Carry a mower's batteries and electrics, and tie its side plates, 594 mm apart. Datums: the wall's front face, the battery seat (z), the centre line (y left).

Two 6 kg batteries, 181 × 77 × 170, stand end to end under 3 g shocks; M6 clamp rods at y ±184, 93 behind. The tail skin is 161 behind; its tabs fill the outer 7 mm of both rear corners. The underside of the same cover's top is 274 above the seat.

On the wall (y, z): controllers (±95, 101), M4 on 116 × 60. Contactor (131, 221), breaker (209, 221) with 12 mm reset button, fuse (222, 166), regulator (−225, 91), receiver (−150, 216): M4 pairs 56 apart. Board (0, 214), six M3, 75 × 80 pitch. Fan (235, 96), 71.5 square. Throttle (−121, 162), upright M4 pair, 28. Glands, 25 mm: (±266, 236), (±150, 171), (−225, 171). M6 aerials: (170, 253), and floor (y 235), 135 behind.

Rain, dust; 1,500 yearly.

Wall and floor have to meet without a leaking seam and tie the side plates, so I make them from one blank of 2 mm DC01. The laser cuts every hole in the flat, and two bends finish it. The ends are welded to the side plates.

The floor is 157 mm deep, which leaves 4 mm to the tail skin. Its rear edge turns up into a 25 mm lip that stops the batteries and stiffens the floor. The batteries' middle lies 117 mm behind the wall's front face, so at 3 g the lip carries up to three quarters of 353 N. That gives 27 N m, and 27,000/(2 × 25²/6) = 130 MPa for the lip alone. DC01 may yield from 140 MPa, so the lip holds narrowly by itself, and the floor beside it helps. Both rear corners are cut away for the cover's tabs.

The clamp rods pass through slots 12 mm long, so that they can be set close against the batteries. Seven slots, 5 mm wide, let air in at the fan. Seven more in the floor let it out and drain water.

The model, in build123d:

```python
"""Battery box. Bulkhead and floor in one; it ties the side plates together.

x points forward, y to the left, z up. The wall's front face is at x = -300, the battery seat at z = 284.
"""

from build123d import *

SIDES = (-1, 1)
CLEAR = {3: 3.4, 4: 4.5, 6: 6.6, 8: 9, 10: 10.5, 12: 13.5}  # clearance holes by thread
HALF = 300  # centre to the outside of a side plate
SIDE_T = 3
INSIDE = HALF - SIDE_T
SKIN_T = 2  # hood, rear cover and battery box
TOP = 560
BULKHEAD_X, FLOOR_Z, FLOOR_END = -300, 284, -457
BATTERY = (77, 181, 170)
BATTERY_X = FLOOR_END + SKIN_T + BATTERY[0] / 2
BAR_T = 3
BAR_EDGE = 18
BAR_X, BAR_ROD_Y = BATTERY_X + BATTERY[0] / 2 + BAR_T - BAR_EDGE, BATTERY[1] + 3.1
ROD_SLOT = 12
CONTROLLERS, CONTROLLER_SCREWS = [(-95, 385), (95, 385)], (116, 60)
BOARD_AT = (0, 498)
BOARD_HOLES = [(u, v) for u in (-75, 0, 75) for v in (-40, 40)]
CONTACTOR_AT, BREAKER_AT, FUSE_AT, REGULATOR_AT, RECEIVER_AT, UNIT_SCREWS = (131, 505), (209, 505), (222, 450), (-225, 375), (-150, 500), 56
RESET_D = 12  # the breaker's button, reached from the engine bay
FAN_AT = (235, 380)
FAN_SCREWS = (71.5, 71.5)
AERIAL_AT, TAIL_AERIAL_AT = (170, 537), (-435, 235)  # one looks over the rim, one hangs under the floor at (x, y)
THROTTLE_AT = (-121, 446)
THROTTLE_SCREWS = 28
LOOM_AT, MOTOR_LEAD_AT, ENGINE_LEAD_AT = (266, 520), (150, 455), (REGULATOR_AT[0], 455)
GLANDS = [*[(side * y, z) for y, z in (LOOM_AT, MOTOR_LEAD_AT) for side in SIDES], ENGINE_LEAD_AT]
GLAND_D = 25


def profile(*corners):
    """A face through corners (x, y), or (x, y, radius) where they are round."""
    with BuildSketch() as face:
        Polygon(*[corner[:2] for corner in corners], align=None)
        for x, y, *radius in corners:
            if radius:
                fillet(face.vertices().sort_by_distance((x, y, 0))[0], radius[0])
    return face.sketch


def folded(path, t, r):
    """The section of a sheet that lies to the right of path, with bends of inside radius r."""
    points = [Vector(p) for p in path]
    ways = [(b - a).normalized() for a, b in zip(points, points[1:])]
    near, far = [], []
    for point, before, after in zip(points, ways[:1] + ways, ways + ways[-1:]):
        middle = before + after
        across = point + Vector(middle.Y, -middle.X) * (t / (1 + before.dot(after)))
        turn = before.cross(after).Z
        radii = [(), ()] if abs(turn) < 1e-6 else [(r + t,), (r,)] if turn < 0 else [(r,), (r + t,)]
        near.append((point.X, point.Y, *radii[0]))
        far.append((across.X, across.Y, *radii[1]))
    return profile(*near, *far[::-1])


def grid(at, size):
    return [(at[0] + i * size[0] / 2, at[1] + j * size[1] / 2) for i in SIDES for j in SIDES]


def pair(at, span):
    return [(at[0] + i * span / 2, at[1]) for i in SIDES]


def shifted(at, by):
    return (at[0] + by[0], at[1] + by[1])


STANDOFFS = [shifted(BOARD_AT, at) for at in BOARD_HOLES]
WALL_SCREWS = [*[p for at in CONTROLLERS for p in grid(at, CONTROLLER_SCREWS)], *[p for at in (CONTACTOR_AT, BREAKER_AT, FUSE_AT, REGULATOR_AT, RECEIVER_AT) for p in pair(at, UNIT_SCREWS)]]
THROTTLE_HOLES = [shifted(THROTTLE_AT, (0, end * THROTTLE_SCREWS / 2)) for end in SIDES]
FAN_HOLES = grid(FAN_AT, FAN_SCREWS)

under, lip_half = FLOOR_Z - SKIN_T, 280
with BuildPart() as box:
    with BuildSketch(Plane.XZ):
        add(folded([(BULKHEAD_X, TOP - SKIN_T - 3), (BULKHEAD_X, under), (FLOOR_END, under), (FLOOR_END, under + 25)], SKIN_T, SKIN_T))
    extrude(amount=INSIDE, both=True)
    with Locations(*[(FLOOR_END, side * (lip_half + 20), FLOOR_Z) for side in SIDES]):
        Box(40, 40, 60, mode=Mode.SUBTRACT)  # room for the cover's tabs
    with BuildSketch(Plane.YZ.offset(BULKHEAD_X)):
        for places, d in ((WALL_SCREWS + FAN_HOLES + THROTTLE_HOLES, CLEAR[4]), (STANDOFFS, CLEAR[3]), (GLANDS, GLAND_D + 0.4), ([AERIAL_AT], CLEAR[6]), ([BREAKER_AT], RESET_D + 0.4)):
            with Locations(*places):
                Circle(d / 2)
        for k in range(-3, 4):  # air inlet
            with Locations((FAN_AT[0], FAN_AT[1] + 9 * k)):
                SlotOverall(72 - 4 * k * k, 5)
    extrude(amount=-SKIN_T, mode=Mode.SUBTRACT)
    with BuildSketch(Plane.XY.offset(under)):
        with Locations(*[(BAR_X, side * BAR_ROD_Y) for side in SIDES]):
            SlotOverall(ROD_SLOT, CLEAR[6], rotation=90)
        with Locations(TAIL_AERIAL_AT):
            Circle(CLEAR[6] / 2)
        with Locations((-385, -245)):
            with GridLocations(1, 10, 1, 7):  # air outlet and drain
                SlotOverall(70, 5)
    extrude(amount=SKIN_T, mode=Mode.SUBTRACT)

result = box.part
```
